- Shields an upright servo motor on a welding robot's turning column from spatter and knocks.
- Datum: the motor's mounting face and axis; z up.
- Motor: 174 mm square, sides along x and y, 267 mm high. Its plugs are on the −x side and must stay within reach.
- The iron plate under it spans x −89.5 to 92.5 and y −94 to 98, with its top at the mounting face. Its side at y 98 is free for fixing.
- A fixed wall stands at y −96. From x −78 on toward −x, a round boss and a cable grommet stand out from it.
- The motor's heat must get out.
- The column turns at up to 175°/s and stops hard.
- The cover must come off upward for a motor change.
- Needed: 1,500 a year.

A hood open at the bottom and on the −x side slips down over the motor, leaves the plugs in reach and lets warm air out. It is sand cast in A356 with 5 mm walls. At 1,500 a year that needs only a pattern and a core box, and the thick skin takes knocks.

The mould is parted at y 96, where the rounded edges of the far side begin, so the flat sides at y −94 and 103 need no draft. In a mould drawn along z, the near wall would need 1.5°, which is 7.6 mm over its height of 290 mm, and its gaps are only 2 mm. The faces that run along y lean out by 1.5° toward the parting. That brings them out by 5 mm there and takes nothing from the gaps. A core shapes the inside and the open rims.

The tight place is between motor and fixed wall, 9 mm in all. The cover's wall there leaves about 2 mm on either side. It ends 2 mm above the mounting face, because the iron plate reaches out below it. Toward −x it stops at x −73, short of the boss and the grommet. Over the motor there are at least 20 mm of air.

The foot of the +x side clears the iron plate by 4 mm, since raw castings can be a millimetre out, and the side keeps its full 5 mm there. With the foot 3.6 mm further in, it would pass the plate with only 0.9 mm, and the cut-out for the plate would thin this wall to 2 mm at its near corner.

Three M6 screws in a row hold the cover to the plate's free side, where a key reaches them. Each head sits on a spot face 1.5 mm deep, since a raw sand-cast skin isn't flat; 3.5 mm of metal stays under it. The outside is made of flat facets with rounded edges, and is painted.

The model, in CadQuery:

```python
"""Motor cover. The origin is on the column's turning axis at the floor, z up: the motor's axis stands at x 77.5, y 145.7, and its mounting face at z 354."""

import math
import cadquery as cq

DRAFT = 1.5  # degrees, on cast faces that lie along the pattern's draw
SPOT_FACE = 1.5  # depth of a screw head's seat in a sand-cast cover
THREADS = {6: (6.6, 11)}  # clearance hole, counterbore

J1_MOTOR_SEAT = 354
MOTOR_COVER_NEAR, MOTOR_COVER_FAR, MOTOR_COVER_WALL = 52, 244, 5  # outside of the near wall, inside of the far one, thickness


def facets(planes, inset=0, edge=0):
    """The body behind flat facets, each given by a point and its outward normal."""
    body = cq.Workplane("XY").box(2000, 2000, 2000)
    for at, normal, *is_open in planes:
        offset = (10 if inset else 0) if is_open else -inset
        beyond = cq.Workplane(cq.Plane(origin=at, normal=normal)).workplane(offset=offset).rect(6000, 6000).extrude(4000)
        body = body.cut(beyond)
    mouths = [(cq.Vector(*at), cq.Vector(*normal)) for at, normal, *is_open in planes if is_open]
    return body.edges().filter(lambda e: all((e.Center() - at).dot(normal) < -0.01 for at, normal in mouths)).fillet(edge)


def drafted(at, normal, *is_open):
    """A facet that runs along y leans out from the near wall toward the parting, at the far wall's rounded edges. The core shapes the open rims, which stay square."""
    x, y, z = normal
    if y or is_open:
        return (at, normal, *is_open)
    return (at[0], MOTOR_COVER_NEAR, at[2]), (x, -math.hypot(x, z) * math.tan(math.radians(DRAFT)), z)


# The +x side slopes in at its foot, but stays clear of the iron plate and of the cut-out for it
MOTOR_COVER = [
    ((0, MOTOR_COVER_NEAR, 0), (0, -1, 0)),
    ((0, MOTOR_COVER_FAR + MOTOR_COVER_WALL, 0), (0, 1, 0)),
    ((0, 0, 646), (0, 0, 1)),
    ((212, 0, 0), (1, 0, 0)),
    ((212, 0, 432), (10, 0, -3)),
    ((190, 0, 622), (2, 0, 1)),
    ((150, 0, 646), (1, 0, 2)),
    ((92, 52, 634), (4.5, -7, 10)),
    ((-10, 0, 0), (-1, 0, 0), "open"),
    ((0, 0, 324), (0, 0, -1), "open"),
]

planes = [drafted(*facet) for facet in MOTOR_COVER]
cover = facets(planes, edge=7).cut(facets(planes, MOTOR_COVER_WALL, 3))

# Cut-out in the near wall
top = J1_MOTOR_SEAT + 2
cutout = (
    cq.Workplane("XZ", origin=(0, 40, 0))
    .moveTo(-20, 300)
    .lineTo(174, 300)
    .lineTo(174, top - 4)
    .tangentArcPoint((170, top), relative=False)
    .lineTo(8, top)
    .tangentArcPoint((4, top + 4), relative=False)
    .lineTo(4, 624)
    .tangentArcPoint((0, 628), relative=False)
    .lineTo(-20, 628)
    .close()
    .extrude(-30)
)
cover = cover.cut(cutout)

# Clearance holes, with their counterbores
hole, bore = THREADS[6]
cover = (
    cover.copyWorkplane(cq.Workplane("ZX", origin=(0, MOTOR_COVER_FAR + MOTOR_COVER_WALL, 0)))
    .pushPoints([(340, x) for x in (8, 78, 148)])
    .cboreHole(hole, bore, SPOT_FACE, depth=MOTOR_COVER_WALL + 0.5)
)

result = cover
```
